- Front half of a dancing toy robot's body, gripped and dropped by children; 200,000 a year.
- Datum: midway between the hips, on the seam; x right, y up, z back, mm.
- Back shell: meets at z 0, outline x ±42.8, y −23.8 to 80.5. Its 2.2 x 8 screws come in at (±32, 61.4) and (±15.1, −15), heads at z 7.8 and 8.
- Arms turn about (±32, 61.4): hubs 17.4 across, 11 thick, bore 4.85.
- Legs swing 84° outward about (±24.3, 0): hubs 24.4 across, 15 thick.
- Gearbox: 3 mm pegs at (±30.3, 0), shoulders at z −10.4; front face z −22.1.
- Cell box: foot z −21.4, pegs 2.5 x 3 at (±21, 48.5).
- Loudspeaker 28 x 5: centre (0, 36), front z −27.8.
- Circuit board 42 x 1.6: top y 70, front edge z −17.6.
- Neck 17 x 11, centred on z −3.5; turntable hub 11, below.
- Leads of 0.9: three at (−16.6, 42.4), two each at (−7.6, 51.5) and (11.5, 49).

Nearly everything in the body hangs on this shell, so I let it locate the rest and build it lying face down. Injection-moulded ABS takes the drops, with a 1.8 mm wall.

All seats face the seam, so the tool opens straight. The notches for arms, legs and neck lean 3 degrees, and the mould halves shut along them without slides. A lip 1.2 mm high lines up the back shell.

The upper screw posts are also the arms' axles. They are 4.5 mm across at the tip and reach z 6.5, right through the 11 mm hub. All four posts are cored from the front too, which leaves 1.5 mm under the screw hole and avoids a thick lump.

A ledge holds the loudspeaker's rim 1 mm off the front wall, so the cone is free behind 37 holes of 2.3 mm. Sockets of 3.1 mm take the gearbox pegs, and two pads rest on its front. Grooved blocks hold the board's edge, and small forks keep the leads in place under the cell box.

The model, in FreeCAD:

```python
"""Chest shell."""

import math
import FreeCAD as App
import Part
from FreeCAD import Vector

SIDES = (1, -1)


def both(half):
    """A symmetric outline from its right half, listed from the bottom up."""
    return half + [(-x, y, r) for x, y, r in half[::-1] if x]


def pair(x, y):
    return [(x, y), (-x, y)]


def polar(r, degrees, about=(0, 0)):
    return about[0] + r * math.cos(math.radians(degrees)), about[1] + r * math.sin(math.radians(degrees))


WALL = 1.8  # torso and helmet
THIN = 1.5  # limbs, head, door and gearbox
DRAFT = 1.5
CORE_DRAFT = 0.7  # bosses, ribs and bores
SHUT_OFF = 3  # lean of a window's edges, along which the halves of the mould shut on each other
PLAY = 0.2  # running fits
SLIP = 0.1  # located fits
LIP_H = 1.2
LINE_W, LINE_DEPTH = 0.7, 0.45  # panel lines
SCREW_L = 8
PILOT_D = 1.65
BOSS_D = 4.6
SPIGOT_H = 0.8
WELL_D, WELL_TUBE_D = 5.6, 8
HIP_X = 24.3
SHOULDER = (32, 61.4)
ARM_OUT = 14
CELL_L = 50.3
CELL_SPRING = dict(wire=0.5, outer=4.8, active_coils=3, free_length=7, fitted_length=4.5)
STRIP_T = 0.3
BOX_PEGS = pair(21, 48.5)
BOX_PEG_D = 2.5
BOX_PEG_H = 3
PELVIS = both([(17, -17.7, 3), (HIP_X, 0, 15), (28.2, 15.4, -0.8), (24.4, 22, 3)])
MID_BACK = both([(25.1, 17.8, 2), (27.6, 41, 2), (26, 52, 2)])
UPPER_BACK = both([(26.5, 47, 2.5), (24.2, 70, 2.5), (21.7, 78, 2.5)])
WINGS = both([(24.6, 12, 2), (38.4, 46.5, 1.8), (36.7, 51, 1.8), (28, 56, 2)])
TAIL_BAR = both([(19.6, -22.8, 1), (19.6, -18.6, 1)])
BACKPACK = both([(0, 38.5, -2.9), (17.4, 47.1, 13.6), (0, 59.5, 10.2)])
ABDOMEN = both([(3.5, -20.3, 3), (12, -1, 7.5), (22.6, 17, 4), (23.5, 43.5, 4)])
PELVIS_Z, MID_Z, UPPER_Z, WING_Z = 12.5, 16, 21, 7.6
CHEST_Z, ABDOMEN_Z, COLLAR_Z, FRONT_BAR_Z = 27.5, 26, 24, 14
CHEST_STEPS = [(PELVIS, PELVIS_Z, 2.4), (MID_BACK, MID_Z, 1), (UPPER_BACK, COLLAR_Z, 1.2), (WINGS, WING_Z, 1.2), (TAIL_BAR, FRONT_BAR_Z, 0),
               (BACKPACK, CHEST_Z, 2.4), (ABDOMEN, ABDOMEN_Z, 2)]
HIP_DOME_R, HIP_DOME_H, HIP_LINE_Y = 11.9, 7, 6.7
HIP_WELL_X, HIP_WELL_Z, HIP_PEG_D = 30.3, 15.5, 3
CAP_R, CAP_SKIRT_Z, CAP_Z, CAP_FLAT_R, CAP_WELL_D, CAP_FLOOR_Z = 10.8, 5, 13.2, 4.2, 6.6, 7.8
CAP_RELIEFS, CAP_RELIEF_Z = pair(26.3, 55), 10.4
CAP_LINE_AT = 5.7
CAP_LINES = [[polar(run, ARM_OUT, polar(side * CAP_LINE_AT, 90 + ARM_OUT, SHOULDER)) for run in (1.5 * side - 2, 11)] for side in SIDES]
LOW_SCREWS = pair(15.1, -15)
LOW_FLOOR_Z = 8
TORSO_TOP, TORSO_BOTTOM = 80.5, -23.8
LEG_SLOT = (18.55, -26, 45, 8.15)  # at its roof
ARM_SLOT = (27.8, 47.4, 46, 76)  # at its roof
LID_PADS = pair(16, 22)
WIRE_FORKS = [(-16.6, 42.4, 3), (-7.6, 51.5, 2), (11.5, 49, 2)]
DOOR_Z = 37
DOOR_CEILING = DOOR_Z - THIN
BOX_FLOOR = DOOR_CEILING - 2 * STRIP_T - CELL_L - CELL_SPRING["fitted_length"]
HEAD_Z = -3.5
NECK_W = 17
NECK_DEPTH = 11
HIP_DRUM_Z = 7.5
ARM_DRUM_Z = 5.5
TABLE_HUB_D = 11
EAR_Z = 10.4
LID_Z = -20.6
SPEAKER_D = 28
SPEAKER_RIM = 2
SPEAKER_AT, SPEAKER_Z, SPEAKER_GAP, GRILLE_D, GRILLE_PITCH = (0, 36), -27.8, 1, 2.3, 3.6
BOARD_W, BOARD_Y, BOARD_T, BOARD_TOP = 42, (-14.6, 17.6), 1.6, 70
BOARD_GRIP, BOARD_GRIP_L = 1.5, 4
WIRE_D = 0.9


def outline(rounds, inset=0.0, z=0.0, least=0.3):
    """The line round a list of circles, anticlockwise, set in by inset; no corner gets sharper than least."""
    way = lambda a: Vector(math.cos(a), math.sin(a), 0)
    normals = [math.atan2(b[1] - a[1], b[0] - a[0]) - math.acos((a[2] - b[2]) / math.dist(a[:2], b[:2])) for a, b in zip(rounds, rounds[1:] + rounds[:1])]
    arcs = []
    for (x, y, r), a, b in zip(rounds, normals[-1:] + normals, normals):
        turn = (b - a) % math.tau if r > 0 else -((a - b) % math.tau)
        size = max(r - inset, least) if r > 0 else min(r - inset, -0.1)
        centre = Vector(x, y, z) - way(a + turn / 2) * ((size - (r - inset)) / math.cos(turn / 2))
        arcs.append([centre + way(a + turn * k / 2) * size for k in range(3)])
    edges = []
    for arc, to in zip(arcs, arcs[1:] + arcs[:1]):
        edges += [Part.Arc(*arc).toShape(), Part.LineSegment(arc[2], to[0]).toShape()]
    return Part.Wire(edges)


def rounded_end(solid, z, edge):
    if not edge:
        return solid
    return solid.makeFillet(edge, [e for e in solid.Edges if abs(e.CenterOfMass.z - z) < 1e-5])


def slab(rounds, z0, z1, inset=0.0, edge=0.0):
    """An outline drawn from z0 to z1 with draft, its far edge rounded."""
    lean, least = abs(z1 - z0) * math.tan(math.radians(DRAFT)), edge + 0.1
    ends = [outline(rounds, inset, z0, least + lean), outline(rounds, inset + lean, z1, least)]
    return rounded_end(Part.makeLoft(ends, True, True), z1, edge)


def closed(points):
    return Part.makePolygon(points + points[:1])


def block(x0, y0, x1, y1, z0, z1, draft=CORE_DRAFT):
    """A rib, or the room of a notch, narrower at z1."""
    (x0, x1), (y0, y1), lean = sorted((x0, x1)), sorted((y0, y1)), abs(z1 - z0) * math.tan(math.radians(draft))
    ends = [closed([Vector(x0 + k, y0 + k, z), Vector(x1 - k, y0 + k, z), Vector(x1 - k, y1 - k, z), Vector(x0 + k, y1 - k, z)])
            for k, z in ((0, z0), (lean, z1))]
    return Part.makeLoft(ends, True, True)


def window(x0, y0, x1, y1, z0, z1):
    """The room of an opening that has these sizes at z1, and widens toward z0 as a shut-off must."""
    return block(x0, y0, x1, y1, z1, z0, -SHUT_OFF)


def figure(points, side=1):
    """A face through points of (r, z); a pair of points is an arc through the first to the second."""
    at, edges = points[0], []
    for step in [*points[1:], points[0]]:
        way = step if isinstance(step[0], tuple) else (step,)
        if math.dist(at, way[-1]) > 1e-9:
            spots = [Vector(r, 0, side * z) for r, z in (at, *way)]
            edges.append((Part.Arc(*spots) if len(way) == 2 else Part.LineSegment(*spots)).toShape())
        at = way[-1]
    return Part.Face(Part.Wire(edges))


def turned(profile, at=(0, 0), side=1):
    """A profile of (r, z) revolved about z; side -1 turns it over."""
    solid = figure(profile, side).revolve(Vector(0, 0, 0), Vector(0, 0, 1), 360)
    solid.Placement = App.Placement(Vector(*at, 0), App.Rotation(Vector(0, 0, 1), 97))
    return solid


def post(at, d, z0, z1, draft=CORE_DRAFT, lead=0.0):
    """A boss, peg or hole that is d across at z1 and wider at z0; lead chamfers a peg's tip."""
    root, way = d / 2 + abs(z1 - z0) * math.tan(math.radians(draft)), math.copysign(lead, z1 - z0)
    return turned([(0, z0), (root, z0), (d / 2, z1 - way), (d / 2 - lead, z1), (0, z1)], at)


def bore(at, d, z0, z1, lead=0.3):
    """A seat that is d across at z1, entered at z0 through a chamfer; short ones are straight."""
    way, mouth = math.copysign(lead, z1 - z0), d / 2 + (abs(z1 - z0) > 3) * (abs(z1 - z0) - lead) * math.tan(math.radians(CORE_DRAFT))
    return turned([(0, z0), (mouth + lead, z0), (mouth, z0 + way), (d / 2, z1), (0, z1)], at)


def joined(solids):
    return solids[0].fuse(solids[1:]).removeSplitter()


def line_cutter(points, z0, z1):
    """A wall as wide as a panel line, along a straight line; it widens toward z1."""
    a, b = [Vector(*p, 0) for p in points]
    across = (b - a).normalize().cross(Vector(0, 0, 1))
    ends = []
    for half, z in ((LINE_W / 2 - 0.05, z0), (LINE_W / 2 - 0.05 + abs(z1 - z0) * math.tan(math.radians(1)), z1)):
        out, up = across * half, Vector(0, 0, z)
        ends.append(closed([a + out + up, b + out + up, b - out + up, a - out + up]))
    return Part.makeLoft(ends, True, True)


def shoulder_cap(x, inset=0.0):
    r, top = CAP_R - inset, CAP_Z - inset
    skirt, flat = (r - CAP_SKIRT_Z * math.tan(math.radians(DRAFT)), CAP_SKIRT_Z), (CAP_FLAT_R - inset / 4, top)
    crown = (flat[0] + 0.7 * (skirt[0] - flat[0]), skirt[1] + 0.67 * (top - skirt[1]))
    return turned([(0, 0), (r, 0), skirt, (crown, flat), (0, top)], (x, SHOULDER[1]), -1)


def hip_dome(x, inset=0.0):
    ball = (HIP_DOME_R ** 2 + HIP_DOME_H ** 2) / (2 * HIP_DOME_H)
    arc = [polar(ball - inset, a, (0, PELVIS_Z + HIP_DOME_H - ball)) for a in (19, 55, 90)]
    return turned([(0, arc[0][1]), arc[0], (arc[1], (0, arc[2][1]))], (x, 0), -1)


def torso_body(inset=0.0):
    """The chest as one solid; set in by the wall, it is the room inside."""
    parts = [slab(rounds, 0, inset - high, inset, edge and max(edge - inset, 0.4)) for rounds, high, edge in CHEST_STEPS]
    parts += [f(x * way, inset) for f, x in ((shoulder_cap, SHOULDER[0]), (hip_dome, HIP_X)) for way in SIDES]
    if inset:  # the tail bar opens into the pelvis, and the walls end bluntly inside the shoulder caps
        parts += [post(at, 2 * (4 - inset), 0, inset - CAP_RELIEF_Z, DRAFT) for at in CAP_RELIEFS]
        parts.append(block(-TAIL_BAR[0][0] + 0.85, TAIL_BAR[0][1] + 1.5, TAIL_BAR[0][0] - 0.85, PELVIS[0][1], 0, inset - PELVIS_Z))
    r, top = SPEAKER_D / 2 + 2 * SLIP + WALL - inset, SPEAKER_GAP - SPEAKER_Z + WALL - inset
    return joined([*parts, rounded_end(post(SPEAKER_AT, 2 * r, -UPPER_Z, -top, DRAFT), -top, max(WALL - inset, 0.3))])


def torso_rim(inset, height):
    """What lies inside the seam between the shells, set in by inset."""
    parts = [Part.Face(outline(rounds, inset)).extrude(Vector(0, 0, height))
             for rounds in (PELVIS, MID_BACK, UPPER_BACK, WINGS, TAIL_BAR, BACKPACK)]
    width = 2 * TAIL_BAR[0][0] - 1.7
    parts.append(Part.makeBox(width, 4, height, Vector(-width / 2, TAIL_BAR[1][1] - 2.5, 0)))
    parts += [Part.makeCylinder(CAP_R - inset, height, Vector(*at, 0)) for at in pair(*SHOULDER)]
    return joined(parts)


def torso_openings():
    """Notches in the shell's rim for legs, arms, neck and turntable."""
    start, neck = 2, HEAD_Z - (NECK_DEPTH / 2 + SLIP)
    slots = (LEG_SLOT, HIP_DRUM_Z + 0.5), (ARM_SLOT, ARM_DRUM_Z + 0.25)
    limbs = [window(x0 * way, y0, x1 * way, y1, start, -deep) for (x0, y0, x1, y1), deep in slots for way in SIDES]
    half = NECK_W / 2 + SLIP / 2
    hub = post((0, 0), TABLE_HUB_D + 1, 0, 4.5, 0).rotated(Vector(0, 0, 0), Vector(1, 0, 0), -90)
    return [*limbs, window(-half, TORSO_TOP - 3, half, TORSO_TOP + 2, start, neck), hub.translated(Vector(0, TORSO_BOTTOM - 2, 0))]


def board_grips():
    """Two grooved blocks that hold one edge of the main board."""
    edge, root = -BOARD_Y[1], -COLLAR_Z
    mouth, half = edge + BOARD_GRIP_L * 2, BOARD_W / 2
    groove = block(-half - PLAY, BOARD_TOP - BOARD_T - 0.15, half + PLAY, BOARD_TOP + 0.15, mouth + 1, edge - 0.05, 0.55)
    return [block(way * (half - BOARD_GRIP), BOARD_TOP - BOARD_T - THIN, way * (half + THIN), BOARD_TOP + THIN, root, mouth).cut(groove) for way in SIDES]


def hip_sockets():
    return [post(at, WELL_TUBE_D - 0.6, -PELVIS_Z - HIP_DOME_H, -EAR_Z) for at in pair(HIP_WELL_X, 0)]


def hip_hollows():
    """The ringed dimple in the outer part of each hip dome, and under it the socket for a peg of the gearbox."""
    ring = [(0, 25), (WELL_D / 2, 25), (WELL_D / 2 - 0.2, HIP_WELL_Z), (1.3, HIP_WELL_Z), (1, HIP_WELL_Z - 0.4), (0, HIP_WELL_Z - 0.4)]
    return [s for at in pair(HIP_WELL_X, 0) for s in (turned(ring, at, -1), bore(at, HIP_PEG_D + SLIP, -EAR_Z, WALL - HIP_WELL_Z))]


def torso_lines():
    """Panel lines over the hip domes and the shoulder caps."""
    lines, belly = [], slab(ABDOMEN, 0, -ABDOMEN_Z, -0.3)
    for way in SIDES:
        for y in (HIP_LINE_Y, -HIP_LINE_Y):
            line = line_cutter([(way * (HIP_X - 11), y), (way * (HIP_X + 11), y)], -PELVIS_Z - 0.3, -20)
            lines.append(line.cut([hip_dome(way * HIP_X, LINE_DEPTH), belly]))
        for ends in CAP_LINES:
            line = line_cutter([(way * x, y) for x, y in ends], -WING_Z - 0.3, -15)
            lines.append(line.cut(shoulder_cap(way * SHOULDER[0], LINE_DEPTH)))
    return lines


seat, box_foot = SPEAKER_Z - SPEAKER_GAP, BOX_FLOOR - THIN
fittings = [post(at, WELL_TUBE_D + 1, -CAP_Z, -ARM_DRUM_Z - PLAY) for at in pair(*SHOULDER)]
fittings += [post(at, 3, -ABDOMEN_Z, LID_Z - THIN) for at in LID_PADS]
fittings += [post(at, BOX_PEG_D + 2.8, 1 - CHEST_Z, box_foot) for at in BOX_PEGS]
fittings += [block(x + way * (leads * WIRE_D + SLIP) / 2, y - 1, x + way * (leads * WIRE_D / 2 + 1.4), y + 1, 1 - CHEST_Z, box_foot - PLAY) for x, y, leads in WIRE_FORKS for way in SIDES]
fittings.append(post(SPEAKER_AT, SPEAKER_D + 2, seat - 1, SPEAKER_Z).cut(post(SPEAKER_AT, SPEAKER_D - 2 * SPEAKER_RIM, SPEAKER_Z + 1, seat)))
shell = torso_body().cut(torso_body(WALL).cut([*fittings, *hip_sockets(), *board_grips()]))
shell = shell.fuse(torso_rim(WALL / 2 + 0.05, LIP_H).cut(torso_rim(WALL, LIP_H))).removeSplitter()  # lip
shell = shell.cut(torso_openings())
# screw posts; the arms turn on the upper two
for places, root, top in ((pair(*SHOULDER), -ARM_DRUM_Z - 1, ARM_DRUM_Z + PLAY + SPIGOT_H), (LOW_SCREWS, 0.5 - PELVIS_Z, LOW_FLOOR_Z - 2 + SPIGOT_H)):
    shell = shell.fuse([post(at, BOSS_D - SLIP, root, top, lead=0.3) for at in places])
    shell = shell.cut([bore(at, PILOT_D, top, top - SCREW_L + 0.5) for at in places])
    shell = shell.cut([turned([(0, -UPPER_Z), (1.3, -UPPER_Z), (0.95, top - SCREW_L - 1), (0, top - SCREW_L - 1)], at) for at in places])
shell = shell.cut([post(at, CAP_WELL_D, -UPPER_Z, -CAP_FLOOR_Z) for at in pair(*SHOULDER)])
shell = shell.cut(hip_hollows())
shell = shell.cut([bore(at, BOX_PEG_D + SLIP, box_foot, box_foot - BOX_PEG_H - 0.5) for at in BOX_PEGS])
# speaker grille, panel lines
shell = shell.cut([Part.makeCylinder(GRILLE_D / 2, WALL + 0.2, Vector(*polar(ring * GRILLE_PITCH, 360 * k / count, SPEAKER_AT), seat - WALL - 0.1))
                   for ring, count in enumerate((1, 6, 12, 18)) for k in range(count)])
shell = shell.cut(torso_lines())

result = shell.removeSplitter()
Part.show(result)
```
